Behind the 13.56 MHz input of an RF matching box sits a small detector board. We need the housing that screens it and also carries the type N jack, with the pull and push of its cable.

Datum: the jack's axis where its flange seats, z toward the cable, y toward the lid.

- Jack: 25.4 mm flange, M3 screws 18.3 mm square. Its 3.1 mm contact passes to the rear.
- Tray below: face at z=-41, 2 mm thick, M3 threads at x=-54, y=±37. At x=12, y=±37 it has 3.4 mm holes, and the M3 threads are in a shelf right under it.
- Board: 84 x 48 mm, centred at x=-21, upper face at z=-16, M3 screws at x=-59 and 17, y=±17. Its cable plug leaves toward +y, centred at x=-38, z=-20.6.
- A live 4 mm rod leaves toward -x at z=-30.
- Earthed walls at x=-66.5 and x=25 close off both ends.

The base's inner face is at y=-56, the lid's at y=66. The conductor carries 1 kW at 50 ohm: 224 V, 4.5 A. Rooms are 5 to 40 C; 400 a year.

The tray closes the bottom and two walls close the ends, so the can needs only a top and two sides. That makes a hat section: one blank of 2 mm 5052-H32 aluminium with four parallel bends and no corner seams. A conductive coat earths it to the tray.

The top is 90 x 56 mm and its upper face is the jack's seat. The sides come down 41 mm and turn out into 16 mm feet, which bolt to the tray on both sides of the jack and take the cable's pull. The can stops 0.5 mm from one end wall and 1 mm from the other, so it goes in without a fit to hold.

Inside it is 52 mm wide, 2 mm clear of each board edge. Four 16 mm standoffs pressed into the top set the board's height. Press nuts take the jack's screws, since the sheet is too thin to tap well.

A 12 mm hole leaves 4.4 mm round the live contact. The plug has a 22 x 12 mm window in one side.

The part in OpenSCAD (millimetres):

```openscad
// Detector can.

$fn = 96;
eps = 0.01;

function corners(centre, wide, high) =
    [for (i = [-1, 1], j = [-1, 1]) [centre[0] + i * wide / 2, centre[1] + j * high / 2]];

CLEAR_3 = 3.4;
CLINCH_HOLE_3 = 4.2;
HEIGHT = 340;
SHEET = 2;
REAR = 3;
TOP = REAR + HEIGHT;
JACK_Z = TOP - 12;
N_HOLES = 18.3;
N_BACK = 12;
TRAY_Z = 290;
CAN_X = [-66, 24];
CAN_WIDE = 56;
CAN_FOOT = 16;
CAN_WINDOW = [22, 12];
CAN_HIGH = JACK_Z - TRAY_Z;
middle = (CAN_X[0] + CAN_X[1]) / 2;
length = CAN_X[1] - CAN_X[0];
CAN_SCREWS = corners([middle, 0], 66, CAN_WIDE + 18);
SENSOR_DROP = 16;
SENSOR_PLUG = -38;
SENSOR_HOLES = corners([middle, 0], 76, 34);
BOARD_THICK = 1.6;

// A quarter turn, from one angle to the other.
function arc(centre, r, from, to) =
    let (n = $fn / 4)
    [for (i = [0 : n]) let (a = from + (to - from) * i / n) centre + r * [cos(a), sin(a)]];

// Holes through the sheet whose underside is at that level.
module holes(d, places, level) {
    for (p = places)
        translate([p[0], p[1], level - eps])
            cylinder(d = d, h = SHEET + 2 * eps);
}

// Half of the can's section: top, wall and foot, with bends at an inside radius of one thickness.
module half_section() {
    wall = CAN_WIDE / 2;
    shoulder = [wall - 2 * SHEET, -2 * SHEET];
    ankle = [wall + SHEET, -CAN_HIGH + 2 * SHEET];
    polygon(concat(
        [[0, 0]],
        arc(shoulder, 2 * SHEET, 90, 0),
        arc(ankle, SHEET, 180, 270),
        [[wall + CAN_FOOT, -CAN_HIGH + SHEET], [wall + CAN_FOOT, -CAN_HIGH]],
        arc(ankle, 2 * SHEET, 270, 180),
        arc(shoulder, SHEET, 0, 90),
        [[0, -SHEET]]
    ));
}

difference() {
    translate([CAN_X[0], 0, 0])
        rotate([90, 0, 90])
            linear_extrude(length) {
                half_section();
                mirror([1, 0]) half_section();
            }

    holes(CLEAR_3, CAN_SCREWS, -CAN_HIGH);
    holes(N_BACK, [[0, 0]], -SHEET);
    holes(CLINCH_HOLE_3, concat(corners([0, 0], N_HOLES, N_HOLES), SENSOR_HOLES), -SHEET);
    translate([SENSOR_PLUG, (CAN_WIDE - SHEET) / 2, -SENSOR_DROP - BOARD_THICK - 3])
        cube([CAN_WINDOW[0], 2 * SHEET, CAN_WINDOW[1]], center = true);
}
```
